- Carries a small motor and its shaft seal in the wall of a toy's watertight box. The same part serves two propellers and a pump: 300,000 a year.
- Motor: 7.0 mm can, 0.8 mm shaft, about 0.8 mN m when stalled; a propeller adds 0.09 N of thrust.
- Seal: a soft ring, 5.0 mm across and 1.6 mm thick when free. Its rim wants 0.15 mm of squeeze all round, and it must sit true to the shaft.
- Datum: the box's outer face, outward positive. The hole in it is 9.2 mm; at the pump the wall is only 1.2 mm thick.
- The pump's chamber leaves 11.0 mm of diameter at that face.
- The propeller or fan starts 6.9 mm out. The motor's face must lie 3.6 mm out for its shaft to reach.
- Fresh water outside, air inside.

The seal works only if it is concentric with the shaft, so one mould core forms both the motor's seat and the seal's pocket. The pod is injection moulded in ABS and parts at the back of its flange.

The motor sits in a bore about 0.1 mm larger than its can, 5.1 mm deep, which gives the cement a long seam. Ahead of it the pocket is 4.7 mm across and 1.8 mm deep: it squeezes the seal's rim by 0.15 mm all round but leaves its thickness free. The pocket's mouth is flared, so the seal enters without being cut. An end wall of 1.2 mm with a 1.2 mm hole keeps the seal in.

Outside, a spigot 9.0 mm across and 1.5 mm long centres the pod in the box. A flange of 10.6 mm covers the seam and still clears the pump's chamber. The pod ends 6.6 mm out, 0.3 mm short of the propeller or fan.

The part in FreeCAD (millimetres):

```python
"""Motor pod. Holds a motor's nose and its shaft seal; z = 0 is the back of its flange."""

import FreeCAD as App
import Part
from FreeCAD import Vector

GLUE_GAP = 0.1
MOTOR_D = 7
SHAFT_D = 0.8
GLAND_D, GLAND_L = 4.7, 1.8  # squeezes the seal's rim alone
POD_D, POD_FLANGE_D, POD_FLANGE_T, POD_SPIGOT = 9, 10.6, 1, 1.5
POD_SEAT, POD_END, POD_NOSE_D = 3.6, 1.2, 6.6  # from the flange's back to the motor's face; end wall
POD_LENGTH = POD_SEAT + GLAND_L + POD_END

bore, pocket = (MOTOR_D + GLUE_GAP) / 2, GLAND_D / 2
profile = [
    (bore + 0.2, -POD_SPIGOT),
    (POD_D / 2 - 0.15, -POD_SPIGOT),
    (POD_D / 2, 0.4 - POD_SPIGOT),
    (POD_D / 2, 0),
    (POD_FLANGE_D / 2, 0),
    (POD_FLANGE_D / 2, POD_FLANGE_T),
    (POD_D / 2 + 0.2, POD_FLANGE_T),
    (POD_D / 2 + 0.1, POD_SEAT + 0.9),
    (POD_NOSE_D / 2, POD_LENGTH),
    (SHAFT_D / 2 + 0.2, POD_LENGTH),
    (SHAFT_D / 2 + 0.2, POD_SEAT + GLAND_L),
    (pocket, POD_SEAT + GLAND_L),
    (pocket, POD_SEAT + 0.3),
    (pocket + 0.2, POD_SEAT),
    (bore - 0.02, POD_SEAT),
    (bore + 0.03, 0.4 - POD_SPIGOT),
]
points = [Vector(r, 0, z) for r, z in profile]
face = Part.Face(Part.makePolygon(points + points[:1]))
pod = face.revolve(Vector(0, 0, 0), Vector(0, 0, 1), 360)

result = pod
Part.show(result)
```
